This is the beam that spans a belt conveyor and carries a swivelling pair of rollers at its middle. One per unit, 200 a year.

Take the beam's mid-length on its axis as datum. Flat end plates, 140 mm high, close both ends; their inner faces are 1,667.7 mm apart. A vertical pivot housing, 65 mm in diameter, passes right through the middle, from 89 mm below the axis to 77 above, and is joined to the beam where it enters and leaves. The rollers come down to 92 mm above the axis.

The worst central load is 2.0 kN down. It stands outdoors under a dirty belt and is hosed, so water will get in. Please keep it under 30 kg; the whole unit has a lifting limit.

A round pipe sheds fines better than a flat-topped beam, and stock S235 only needs sawing to length. I choose 127 × 5 mm, which weighs about 25 kg and fits within the 140 mm end plates with room for a weld.

The weak place is the middle, where a 65.1 mm bore removes the top and bottom of the section. What remains has a modulus of about 23,000 mm³. The load gives 2,000 × 1,668 / 4 = 834 N m, so 36 N/mm², without counting the housing's help. The bore is milled through both walls in one pass, with 0.1 mm of play so that the housing slides in and stands square for welding.

Water that gets in must get out. A 10 mm hole in the underside, 20 mm from each end, drains and vents the pipe however the beam is levelled.

The part in build123d (millimetres):

```python
"""Cross tube."""

from build123d import *

SPAN = 1890  # over the legs
LEG_W = 101.6
PLATE_T = 9.53
INNER_X = SPAN / 2 - LEG_W
TUBE_D = 127
TUBE_WALL = 5
TUBE_L = 2 * (INNER_X - PLATE_T)
DRAIN_D, DRAIN_X = 10, TUBE_L / 2 - 20  # vents and drains under both ends of the tube
PIVOT_D = 65
WELD_GAP = 0.1
DOWN = (Align.CENTER, Align.CENTER, Align.MAX)

with BuildPart() as tube:
    with BuildSketch(Plane.YZ):
        Circle(TUBE_D / 2)
        Circle(TUBE_D / 2 - TUBE_WALL, mode=Mode.SUBTRACT)
    extrude(amount=TUBE_L / 2, both=True)
    Hole((PIVOT_D + WELD_GAP) / 2)
    with Locations((DRAIN_X, 0), (-DRAIN_X, 0)):
        Cylinder(DRAIN_D / 2, TUBE_D, align=DOWN, mode=Mode.SUBTRACT)

result = tube.part
```
